- Right-hand half of a track's side beam. Its mirror image is the other half; they meet on the beam's middle plane. The underside stays open for the rollers.
- Heights are from the ground, lengths from the beam's front end.
- Four roller axles, 148 mm long and tapped M12 at both ends, lie across the beam at height 95, at 85, 365, 645 and 925.
- The belt's lower run lies at height 48; the horns of its upper run reach down to 332.
- The idler wheel, 304 in diameter and 32 wide at the rim, is centred at 1,211, height 200. It moves up to 70 forward.
- On the right track this is the outer wall, and a grease nipple inside points at it at 545, height 200. A grease gun must reach it, and so must a long 17 mm socket: the hexagon under the nipple is loosened to let grease out and slacken the track.
- On the left track this is the inner wall, and cross beams 100 square meet it at 125 and 785, heights 160 to 260.
- A track carries 11.5 kN, and as much sideways in a skid turn. Mud and stones.
- 80 a year.

The beam has to straddle the rollers and hold their axles by the ends, so each half is an L: a side wall and half of the top. I cut it from 6 mm S355 and fold it once. A single U would have legs of 203 mm only 160 apart, and at the second fold the first leg would run into an ordinary punch.

The wall's inner face lies 74 mm from the middle plane, right against the axle ends, so M12 bolts through 13.5 mm holes draw it tight. Its lower edge, at height 72, stays 24 above the belt. The top at 275 leaves 57 below the horns.

The idler's rim rises through the top at the rear. A notch 22 mm wide and 130 long in each half clears it by 6 at the side, and by about 10 in front when the wheel is fully forward. A 30 mm hole lets in the grease gun and the 17 mm socket. A 24 mm hole would do for the gun, but not for the socket, which is itself about 24 across: the track couldn't be slackened through it. The mirrored half has the same hole, as it is the outer wall on the left track. The beam is 1,125 mm long.

CAD program (OpenSCAD, mm):

```openscad
// Right beam half.
//
// x runs to the rig's left from the beam's middle plane, y to the rear with the beam's front end at 275, z up from the ground.

$fn = 96;
eps = 0.1;

WHEEL_Z = 200;
BEAM_HALF = 80;
BEAM_T = 6;
BEAM_Y = [275, 1400];
BEAM_Z = [72, 275];
BEND_R = 14;  // inside the fold
ROLLER_YS = [for (i = [0:3]) 360 + 280 * i];
ROLLER_Z = 95;
BULKHEAD_Y = 690;
ADJUSTER_NIPPLE = 130;

// A rectangle between two corners, with only its upper right corner rounded.
module round_corner(from, to, r) {
    size = to - from;
    translate(from) hull() {
        square([size.x - r, size.y]);
        square([size.x, size.y - r]);
        translate(size - [r, r]) circle(r);
    }
}

module centred(width, height, r) {
    offset(r = r) square([width - 2 * r, height - 2 * r], center = true);
}

module folded_section() {
    difference() {
        round_corner([0, BEAM_Z[0]], [BEAM_HALF, BEAM_Z[1]], BEND_R + BEAM_T);
        round_corner([-eps, BEAM_Z[0] - eps], [BEAM_HALF - BEAM_T, BEAM_Z[1] - BEAM_T], BEND_R);
    }
}

// A hole through the beam's side.
module side_hole(d, y, z) {
    translate([BEAM_HALF - BEAM_T - eps, y, z])
        rotate([0, 90, 0])
            cylinder(d = d, h = BEAM_T + 2 * eps);
}

// The track beam is too deep for the brake: two halves are welded along its top.
module left_beam_half() {
    difference() {
        translate([0, BEAM_Y[1], 0])
            rotate([90, 0, 0])
                linear_extrude(BEAM_Y[1] - BEAM_Y[0])
                    folded_section();
        for (y = ROLLER_YS)
            side_hole(13.5, y, ROLLER_Z);
        side_hole(30, BULKHEAD_Y + ADJUSTER_NIPPLE, WHEEL_Z);  // grease gun and 17 mm socket to the adjuster
        translate([0, BEAM_Y[1], BEAM_Z[1] - BEAM_T - eps])
            linear_extrude(BEAM_T + 2 * eps)
                centred(44, 260, 10);
    }
}

module right_beam_half() {
    mirror([1, 0, 0]) left_beam_half();
}

right_beam_half();
```
